One end of a music box drum needs a fixed point to turn on, and the fitter must be able to set the drum's end play with it to about 0.05 mm.

Take the outer face of the drum's plastic end cap as zero and measure away from the drum. The cap has a conical seat on its axis, 60 degrees included, 2.4 mm wide at the mouth and 1.5 mm deep. A zinc frame lug runs from 2.3 to 6.1 mm, tapped right through M3 x 0.5. The case wall is at 8.2 mm, but it is fitted later, so the piece can be turned from that side during assembly. Afterwards it must not move.

It carries about 1 N sideways while the drum turns five times a minute. We build 100,000 a year for dry rooms.

End play set to 0.05 mm suggests a screw: with a 0.5 mm pitch, that is a tenth of a turn. I make it a headless pointed screw, cold-headed in C10C steel, thread-rolled and zinc-plated. All of this is quick at 100,000 a year, and the load is far too small to need hard steel.

The point has the seat's 60-degree angle and ends in a 1.2 mm flat, which is easier to form than a sharp tip and stays off the bottom of the seat. It is 1.56 mm long and enters the seat by about 1 mm.

At 7.5 mm overall the screw fills the lug's thread and stands about 0.4 mm out behind it, well short of the case wall. A slot 0.6 mm wide and 0.6 mm deep in that end takes the screwdriver. Thread lock holds it once the play is set.

The part in CadQuery (millimetres):

```python
"""Drum pivot. Z starts at the flat of the point, about 1 mm inside the cap's outer face, and runs away from the drum."""

from math import radians, tan
import cadquery as cq

CONE_ANGLE = 30
PIVOT_D = 3
PIVOT_L = 7.5
POINT_D = 1.2
PIVOT_SLOT = 0.6
CONE_SLOPE = tan(radians(CONE_ANGLE))
POINT_L = (PIVOT_D - POINT_D) / 2 / CONE_SLOPE

pivot = (
    cq.Workplane("XZ")
    .polyline([(0, 0), (POINT_D / 2, 0), (PIVOT_D / 2, POINT_L), (PIVOT_D / 2, PIVOT_L), (0, PIVOT_L)])
    .close()
    .revolve(360, (0, 0, 0), (0, 1, 0))
)
slot = cq.Workplane("XY", origin=(0, 0, PIVOT_L)).box(2 * PIVOT_D, PIVOT_SLOT, 2 * PIVOT_SLOT)

result = pivot.cut(slot)
```
